Three barrel sensors look down from the front pipe of a rover's metal-search loop. This part holds one of them on the pipe.

- Pipe: PVC, 20 mm outside, level. A search winding runs inside it, so metal close by would disturb the search.
- The part can slide on from the pipe's end before the loop is closed, and stays there for good.
- Sensor: M18 x 70, weighing 45 g, with two plastic lock nuts, 24 mm across flats and 4 thick. It stands upright in front of the pipe, with its nose 45 mm below the pipe's centre, and its height must be adjustable.
- It must not swing round the pipe when the loop brushes grass.
- Yearly need: three.

Metal is ruled out by the winding, and three pieces don't pay for a mould, so the saddle is printed in PETG.

It is a sleeve with an upright barrel in front. The sleeve is 46 mm long and bored 20.3 mm, which leaves a thin gap for glue all round the pipe. That long glued seat is what keeps the sensor from swinging round. Two thicker bands, 30 mm across, lie on the sleeve.

The barrel stands 22 mm ahead of the pipe's centre, so 3 mm remain between the pipe and the sensor's thread. Its 18.4 mm hole lets the thread slide through. The two lock nuts clamp on its ends, 24 mm apart, and set the height anywhere along the thread. The barrel is 26 mm across, enough for the nuts' flats to bear on. A web 20 mm wide joins it to the sleeve over its full height.

The part in FreeCAD (millimetres):

```python
"""Saddle."""

import FreeCAD as App
import Part
from FreeCAD import Vector

PIPE_D = 20
PRINT_PLAY = 0.3
SENSOR_OUT = 22
SENSOR_D = 18
SADDLE_L = 46
SADDLE_H = 24
Y = Vector(0, 1, 0)


def rod(d, start, end):
    """A cylinder from point to point."""
    way = end - start
    return Part.makeCylinder(d / 2, way.Length, start, way)


def disc(d, z0, z1, at=(0, 0)):
    return rod(d, Vector(*at, z0), Vector(*at, z1))


def slab(xs, ys, zs):
    """A box between pairs of coordinates."""
    size = [abs(b - a) for a, b in (xs, ys, zs)]
    return Part.makeBox(*size, Vector(min(xs), min(ys), min(zs)))


def make_saddle():
    """Holds a sensor on the front pipe, which runs along y."""
    half = SADDLE_L / 2
    saddle = rod(PIPE_D + 6, Y * -half, Y * half)
    parts = [rod(PIPE_D + 10, Y * (s * 5), Y * (s * (half - 4))) for s in (-1, 1)]
    parts.append(disc(SENSOR_D + 8, -SADDLE_H / 2, SADDLE_H / 2, (SENSOR_OUT, 0)))
    parts.append(slab((0, SENSOR_OUT), (-10, 10), (-SADDLE_H / 2, SADDLE_H / 2)))
    saddle = saddle.multiFuse(parts).removeSplitter()
    saddle = saddle.cut(rod(PIPE_D + PRINT_PLAY, Y * -half, Y * half))
    saddle = saddle.cut(disc(SENSOR_D + 0.4, -SADDLE_H, SADDLE_H, (SENSOR_OUT, 0)))
    return saddle.removeSplitter()


result = make_saddle()
Part.show(result)
```
